House a camera so that a small gimbal motor can tilt it from 20° up to 90° down. Origin on the tilt axis; x along the view, y along the axis, z up; mm.

The camera is a 14 square body from x 8 to 24, with a lens barrel to x 35. It weighs 12 g, goes in from the front, and is wired from behind. A glass window, 22 across and 2 thick, seals it.

The motor, 26 across, fills y 11 to 21; its turning face at y 11 has M2 threads at z ±7. On the other side a lid with the second bearing closes the head at y −13, screwed at (x, z) = (−22, 0), (11, 19) and (11, −19).

The arms' inner faces are at y ±21, and a roof lies 29.5 above the axis. The motor gives 0.02 N m continuously and must keep it for wind and quick moves, so the head has to balance. 5 g, −10 to 50 °C, 80 a year.

Balance rules the layout. Camera, window and hood all sit ahead of the axis, so something heavy has to go behind it. I make two bores at x −19.7, z ±8.5, for brass rods 8.5 mm thick and 22 mm long. Together they weigh 21.2 g and give 21.2 × 19.7 = 418 g mm. The camera takes about 246 of that and the window 69; hood and camera walls use the rest. The first heads must be checked on a pivot.

The shell is a drum of 56 mm, which turns 1.5 mm under the roof, with a 25 mm hood reaching x 38. Its wall is 1.5 mm. Sintered PA12 forms the camera's box, weight bores, screw bosses and motor well in one light piece.

The well, 27 mm wide, lets the motor sink into the head, so both fit between the arms. Its 2 mm floor takes the motor's screws. The camera slides into a 14.3 mm square channel through the hood, and the window is bonded in a recess ahead of it. A small bar close beside the tilt axis holds the wires where they move least.

The model, in build123d:

```python
"""Camera head."""

from build123d import *

ADD, CUT = Mode.ADD, Mode.SUBTRACT
BOND = 0.15
SLIP = 2 * BOND
CHEEK_Y = 21
HEAD_R, HEAD_Y, LID_Y, LENS_X, HOOD_D = 28, 20, -13, 38, 25
TILT_D = 26
TILT_H = 10
TILT_PCD = 14
WEIGHTS, WEIGHT_D, WEIGHT_Y = [(-19.7, -8.5), (-19.7, 8.5)], 8.5, (-8.5, 13.5)  # they balance the head about the tilt axis
LID_SCREWS = [(-22, 0), (11, 19), (11, -19)]
CAMERA_X = (8, 24)
CAMERA_W = 14
WINDOW_D = 22
WINDOW_T = 2
TIE_BAR = 2.4
METRIC = {2: (3.8, 2, 1.5, 2.4, 3), 2.5: (4.5, 2.5, 2, 2.9, 4), 3: (5.5, 3, 2.5, 3.4, 4), 4: (7, 4, 3, 4.5, 6)}


def block(xs, ys, zs, mode=ADD):
    """A box between the given limits."""
    low = [min(v) for v in (xs, ys, zs)]
    add(Solid.make_box(*(abs(v[1] - v[0]) for v in (xs, ys, zs)), Plane(low)), mode=mode)


def rod(start, end, d, mode=ADD):
    """A round boss or hole from one point to another."""
    way = Vector(end) - Vector(start)
    add(Solid.make_cylinder(d / 2, way.length, Plane(Vector(start), z_dir=way)), mode=mode)


def insert_hole(at, way, m, room=1.5):
    """Seat of a heat-set insert, with room for the screw's tip."""
    rod(at, Vector(at) + Vector(way) * (METRIC[m][4] + room), m + 1, CUT)


TILT_HOLES = [(-TILT_PCD / 2, 0), (TILT_PCD / 2, 0)]
TILT_FACE = CHEEK_Y - TILT_H

with BuildPart() as head:
    rod((0, LID_Y, 0), (0, HEAD_Y, 0), 2 * HEAD_R)
    fillet(head.edges().filter_by(GeomType.CIRCLE).sort_by(Axis.Y)[-1], 4)
    rod((0, 0, 0), (LENS_X, 0, 0), HOOD_D)
    with BuildPart(mode=CUT) as room:
        rod((0, LID_Y, 0), (0, HEAD_Y - 1.5, 0), 2 * HEAD_R - 3)
        fillet(room.edges().filter_by(GeomType.CIRCLE).sort_by(Axis.Y)[-1], 2.5)
        rod((0, TILT_FACE - 2, 0), (0, HEAD_Y, 0), TILT_D + 4, CUT)  # the motor's well
        block((CAMERA_X[0] - 1.5, HEAD_R), (-CAMERA_W / 2 - 1.5, HEAD_Y), (-CAMERA_W / 2 - 1.5, CAMERA_W / 2 + 1.5), CUT)
        for x, z in LID_SCREWS:
            rod((x, LID_Y, z), (x, HEAD_Y, z), 6, CUT)
        for x, z in WEIGHTS:
            rod((x, WEIGHT_Y[0], z), (x, HEAD_Y, z), WEIGHT_D + 2.6, CUT)
    for x, z in WEIGHTS:
        rod((x, LID_Y, z), (x, WEIGHT_Y[1], z), WEIGHT_D + SLIP, CUT)
    rod((0, TILT_FACE, 0), (0, HEAD_Y, 0), TILT_D + 1, CUT)
    for z, x in TILT_HOLES:
        rod((x, 0, z), (x, TILT_FACE, z), METRIC[2][3], CUT)
    block((CAMERA_X[0], LENS_X), *[(-CAMERA_W / 2 - BOND, CAMERA_W / 2 + BOND)] * 2, CUT)
    block((0, CAMERA_X[0]), (-5, 5), (-5, 5), CUT)
    block((-1 - TIE_BAR, -1), (-8, TILT_FACE - 1), (-TIE_BAR / 2, TIE_BAR / 2))  # the camera's wires are glued to this bar, close beside the tilt axis
    rod((LENS_X - WINDOW_T - 0.5, 0, 0), (LENS_X, 0, 0), WINDOW_D + 0.4, CUT)
    for x, z in LID_SCREWS:
        insert_hole((x, LID_Y, z), (0, 1, 0), 2)

result = head.part
```
